Design the housing for a signal's controls, carried on the back of a lamp chamber. The flat area there is 196 mm wide and 235 mm high.

Datum: centre of the housing's back; x right, y up, z outwards.
- Two M8 bolts at y -70 and 65, each clamping your back with 3.1 kN against a sleeve end of 31 mm².
- A 20 mm cable hole at x 45, y -73.
- A 180 x 190 mm control panel on four 40 mm posts at x ±80, y ±85; each post needs a 7.1 mm hole. Knobs reach z 56.
- A supply socket with M16 thread in the lower wall, at z 22.
- A door whose inner face shuts at z 73.3, with 5 mm foam on it that wants about a third of squeeze. It turns on M5 screws at x -103, z 62, with 6 mm spacers between its flanges, which are 212 mm apart.

Rain, IP44. 1,500 a year.

Flat faces, many holes and 1,500 a year suit folded sheet: 2 mm 5052-H32, laser cut with all its holes, four walls folded up. The corners are then welded shut against rain.

The bolts set the alloy and its temper. Each sleeve end presses 3.1 kN on 31 mm², 100 MPa, and H32 yields at 160 or more.

Outside, the case is 190 x 200 mm. It lies on the flat area and leaves room for the panel. 200 mm plus two 6 mm spacers also fills the 212 mm between the door's flanges.

The walls are 70 mm high. The knobs at 56 mm stay inside, and the rim enters the foam by 1.7 of its 5 mm, a third.

For the door's pivots, the upper and lower walls run on past the left side as rounded ears with 5.3 mm holes. They are part of the same blank, so hinge and rim keep their places to each other. The lower wall has a 16.4 mm hole for the socket, where rain cannot fall in.

The model, in FreeCAD:

```python
"""Controller case."""

import FreeCAD as App
import Part
from FreeCAD import Vector
import math

SIDES = (-1, 1)
SHEET = 2
BOLT_YS = (-85, 50)
BOLT_HOLE = 9
BACK_WAY = (-45, -88)
WAY_D = 20
CASE_W, CASE_H, CASE_D, CASE_Y = 190, 200, 70, -15
PIVOT_X = -CASE_W / 2 - 8
PIVOT_Z = CASE_D - 8
EAR_R = 8
PIVOT_HOLE = 5.3
SOCKET_D = 16
SOCKET_Z = 22
DIAL_POSTS = (160, 170)


def grid(w, h):
    return [(i * w / 2, j * h / 2) for i in SIDES for j in SIDES]


FOLD = 2 * SHEET  # outside radius of every bend


def tray(w, h, height, sides):
    """A flat bottom of w x h with a flange folded up at each angle in sides, with a gap at each corner."""
    folded = Part.makeBox(w, h, SHEET, Vector(-w / 2, -h / 2, 0))
    inner = FOLD - SHEET
    c = math.sqrt(0.5)
    for angle in sides:
        reach, span = (h / 2, w) if angle % 180 else (w / 2, h)
        y = -span / 2
        p1 = Vector(reach, y, 0)
        p2 = Vector(reach + FOLD, y, FOLD)
        p3 = Vector(reach + inner, y, FOLD)
        p4 = Vector(reach, y, SHEET)
        outer_mid = Vector(reach + FOLD * c, y, FOLD - FOLD * c)
        inner_mid = Vector(reach + inner * c, y, FOLD - inner * c)
        profile = Part.Wire([
            Part.Arc(p1, outer_mid, p2).toShape(),
            Part.LineSegment(p2, p3).toShape(),
            Part.Arc(p3, inner_mid, p4).toShape(),
            Part.LineSegment(p4, p1).toShape(),
        ])
        bend = Part.Face(profile).extrude(Vector(0, span, 0))
        length = span + 2 * (FOLD - SHEET - 0.2)
        flange = Part.makeBox(SHEET, length, height - FOLD, Vector(reach + inner, -length / 2, FOLD))
        side = bend.fuse(flange)
        side.rotate(Vector(0, 0, 0), Vector(0, 0, 1), angle)
        folded = folded.fuse(side)
    return folded


CASE_TRAY = (CASE_W - 2 * FOLD, CASE_H - 2 * FOLD, CASE_D, (0, 180, 90, 270))

# Drawn as it leaves the brake; its four corners are then TIG welded shut
case = tray(*CASE_TRAY)
for y in (CASE_H / 2 - SHEET, -CASE_H / 2):
    p1 = Vector(PIVOT_X + 2 * EAR_R, y, PIVOT_Z - EAR_R)
    p2 = Vector(PIVOT_X + 2 * EAR_R, y, PIVOT_Z + EAR_R)
    p3 = Vector(PIVOT_X, y, PIVOT_Z + EAR_R)
    p4 = Vector(PIVOT_X, y, PIVOT_Z - EAR_R)
    profile = Part.Wire([
        Part.LineSegment(p1, p2).toShape(),
        Part.LineSegment(p2, p3).toShape(),
        Part.Arc(p3, Vector(PIVOT_X - EAR_R, y, PIVOT_Z), p4).toShape(),
        Part.LineSegment(p4, p1).toShape(),
    ])
    ear = Part.Face(profile).extrude(Vector(0, SHEET, 0))
    pivot = Part.makeCylinder(PIVOT_HOLE / 2, SHEET, Vector(PIVOT_X, y, PIVOT_Z), Vector(0, 1, 0))
    case = case.fuse(ear.cut(pivot))

holes = [Part.makeCylinder(BOLT_HOLE / 2, SHEET, Vector(0, y - CASE_Y, 0)) for y in BOLT_YS]
holes.append(Part.makeCylinder(WAY_D / 2, SHEET, Vector(-BACK_WAY[0], BACK_WAY[1] - CASE_Y, 0)))
holes += [Part.makeCylinder(3.55, SHEET, Vector(x, y, 0)) for x, y in grid(*DIAL_POSTS)]
holes.append(
    Part.makeCylinder(SOCKET_D / 2 + 0.2, SHEET, Vector(0, -CASE_H / 2, SOCKET_Z), Vector(0, 1, 0))
)
case = case.cut(holes).removeSplitter()

result = case
Part.show(result)
```
